A lobby robot carries a round emblem on the front of its black skirt, about 660 mm above the floor.
- It should read as gold metal from 2 m away and be 40 to 50 mm across.
- The skirt is 4 mm painted plastic, curved sideways at a radius of about 145 mm and almost straight upwards.
- A hole of 8 mm in the skirt marks its place. Nothing may stick out behind the wall.
- Visitors touch it and cleaners wipe it; no edge may catch a cloth.
- 100 a year.

A round emblem in small numbers is a lathe job. It is turned from C360 brass, which cuts cleanly, and gold plated so that it keeps its colour under cleaning.

The disc is 44 mm across. A 7.9 mm peg centres it in the skirt's hole; at 4 mm long it ends flush with the inside of the wall. The rim is 2.5 mm high with a 1 mm bevel, and a raised middle, 38 mm across at its foot, stands 1 mm higher with a sloping edge. The step catches the light and gives a cloth little to hook on.

The back is flat while the skirt is curved: 22² / (2 × 145) = 1.7 mm of gap at the left and right edges. A gap-filling adhesive has to close it. That is the price of a plain turned part.

The model, in CadQuery:

```python
"""Badge."""

import cadquery as cq

BADGE_D = 44
BADGE_PEG = 8
BADGE = [(0, -4), (BADGE_PEG - 1.1, -4), (BADGE_PEG - 0.1, -3.5), (BADGE_PEG - 0.1, 0), (BADGE_D, 0), (BADGE_D, 1.5), (BADGE_D - 2, 2.5), (BADGE_D - 6, 2.5), (BADGE_D - 6, 3), (BADGE_D - 9, 3.5), (0, 3.5)]


def turned(profile):
    """A turned piece, from the corners (diameter, z) of its half section."""
    return (
        cq.Workplane("XZ")
        .polyline([(d / 2, z) for d, z in profile])
        .close()
        .revolve(360, (0, 0), (0, 1))
    )


result = turned(BADGE)
```
